- The part holds a hub motor's fixed axle up in its seat, stops it turning and sets how far out the wheel stands.
- Datum: the axle's axis, level.
- Axle: 20 mm, with a flat 7.5 mm below the axis. The flat is 30 mm long from the inner end and stops at a shoulder.
- Aluminium block above: 30 mm wide along the axle and flush with the shoulder. Its underside is 6.5 mm below the axis, with two M6 threads 16 mm deep, 17.5 mm ahead of and behind the axis.
- The block swings 4° each way about a pivot 58 mm ahead and 47.5 mm above. A fixed plate edge is 32 mm behind the axis.
- Motor torque 10 N m peak; wheel jolts of 530 N upward, 38 mm outside the block.
- Open to floor water. 4,800 a year. A wheel change must be quick.

A plain bar across the flat does all three jobs. I saw it from C45 flat bar, 30 × 50 × 10 mm, drill two 6.6 mm holes 35 mm apart and zinc it against floor water.

The flat lies 1 mm lower than the block's underside, so the bar never touches the block and the whole screw force lands on the axle. Two M6 screws at about 5 kN each press 10 kN on a flat 13.2 mm wide. That resists 10 kN × 6.6 mm = 66 N m before the axle can tip on an edge, against 10 N m from the motor.

Bending at the middle is 5 kN × 14.2 mm = 71 N m on 500 mm³, or 142 MPa, well inside C45. The 30 mm width puts the bar's edge against the flat's shoulder, which sets the wheel's place. The 50 mm length ends 7 mm short of the plate edge, and some 2.7 mm remain at full swing.

The part in build123d (millimetres):

```python
"""Axle clamp. It bears on the axle's flat and takes the motor's torque; the flat's shoulder against its edge sets the track.

Its underside is z = 0, 17.5 mm below the axle's axis; x runs along the axle.
"""

from build123d import *

CLEAR = {3: 3.4, 4: 4.5, 5: 5.5, 6: 6.6, 8: 9}  # ISO 273 medium
BLOCK_W = 30
CLAMP_L = 50
CLAMP_T = 10
CLAMP_PITCH = 35
UP = (Align.CENTER, Align.CENTER, Align.MIN)
SIDES = (1, -1)  # behind and ahead of the axle
CLAMP_HOLES = [Pos(0, way * CLAMP_PITCH / 2, 0) for way in SIDES]

with BuildPart() as clamp:
    Box(BLOCK_W, CLAMP_L, CLAMP_T, align=UP)
    with Locations(CLAMP_HOLES):
        Hole(CLEAR[6] / 2)

result = clamp.part
```
